- Holds a ball screw's bearing pair in its block and carries the shaft seal on that side.
- Datum: the block's face and the screw's axis. The bearing seat is 28 mm wide, and the bearings lie 4 mm below the face.
- Only the outer ring may be touched. It reaches inward to about 24 mm across.
- M4 threads in the face, 9 deep: four on a 36 circle.
- Seal: 17 x 23 x 3, pressed in from the bearing's side. A 17 mm ring turns inside it.
- Pull: 1900 N at most, away from the block.
- The carriage comes close, so everything, screw heads included, stays within 7 mm of the face and 45 mm across.
- 300 a year.

The clamp must press on the bearings and not on the block. So the nose is 4.4 mm long in a 4 mm recess, and the rim stands 0.4 mm off the face when the bearings are held.

The nose is 27.9 across, a slide fit in the seat. Its end is a ring from 24 to 26.9 mm, which meets only the outer ring: 1900 N on 116 mm² is 16 MPa. Inside it the seal has a 23 mm pocket, 4.5 deep, so the seal lies below the pressing face. Beyond that a 19 mm bore clears the turning ring by 1 mm all round.

The rim is 44 across and 4 thick. With low button heads it stands 6.6 mm off the block, inside the 7 allowed. Each of the four screws carries 475 N. Everything but the screw holes is round, so it is turned from free-cutting steel bar, drilled in a jig and blackened.

The part in build123d (millimetres):

```python
"""Retainer.

z = 0 is the end of the nose, which lies on the bearing 4 mm below the block's face; z runs along the screw's axis, away from the block.
"""

from math import cos, radians, sin
from build123d import *

UP = (0, 0, 1)
DOWN = (0, 0, -1)
AHEAD = (1, 0, 0)
FAR = (0, 1, 0)
CLEAR = {3: 3.4, 4: 4.5, 5: 5.5}
LEAD_IN = 0.5
FIXED_BEARING = (12, 28, 8)
RETAINER_D = 44
RETAINER_T = 4
RETAINER_NOSE = 4.4
RETAINER_PLAY = 0.1
RETAINER_BORE = 19
RETAINER_CIRCLE = 36
RETAINER_HOLES = [(RETAINER_CIRCLE / 2 * cos(radians(a)), RETAINER_CIRCLE / 2 * sin(radians(a))) for a in range(45, 360, 90)]
SEAL_D = 23
RETAINER_SEAL_DEPTH = 4.5


def facing(way, point):
    """A place whose z points that way; its x is the part's x, or the part's y where z lies along x."""
    return Plane(point, x_dir=FAR if way[0] else AHEAD, z_dir=way).location


def outline(corners):
    """A sketch through corners (u, v), or (u, v, radius) where one is rounded."""
    with BuildSketch() as sketch:
        Polygon(*[c[:2] for c in corners], align=None)
        for radius in sorted({c[2] for c in corners if len(c) > 2}):
            spots = [Vector(c[:2]) for c in corners if c[2:] == (radius,)]
            fillet([v for v in sketch.vertices() if any((Vector(v) - s).length < 1e-6 for s in spots)], radius)
    return sketch.sketch


def span(u0, u1, v0, v1, radius=0):
    """The corners of a rectangle."""
    return [(u, v, radius) if radius else (u, v) for u, v in ((u0, v0), (u1, v0), (u1, v1), (u0, v1))]


def turned(corners):
    """A body of revolution about z through corners (radius, z)."""
    with BuildPart() as part:
        revolve(Plane.XZ * outline(corners), Axis.Z)
    return part.part


def plain(d, depth):
    """A through or flat-bottomed hole."""
    return turned(span(0, d / 2, -depth, 0))


def seat(d, depth, lead=LEAD_IN):
    """A bore with a lead-in or a countersink."""
    return turned([(0, 0), (0, -depth), (d / 2, -depth), (d / 2, -lead), (d / 2 + lead, 0)])


def holes(shape, way, points):
    """Sinks a hole at each point of a face that looks that way."""
    with Locations(*[facing(way, p) for p in points]):
        add(shape, mode=Mode.SUBTRACT)


nose, rim, top, c = (FIXED_BEARING[1] - RETAINER_PLAY) / 2, RETAINER_D / 2, RETAINER_NOSE + RETAINER_T, LEAD_IN
with BuildPart() as part:
    add(turned([(RETAINER_BORE / 2, 0), (nose - c, 0), (nose, c), (nose, RETAINER_NOSE), (rim, RETAINER_NOSE), (rim, top), (RETAINER_BORE / 2, top)]))
    holes(seat(SEAL_D, RETAINER_SEAL_DEPTH), DOWN, [(0, 0, 0)])
    holes(plain(CLEAR[4], RETAINER_T), UP, [(*p, top) for p in RETAINER_HOLES])

result = part.part
```
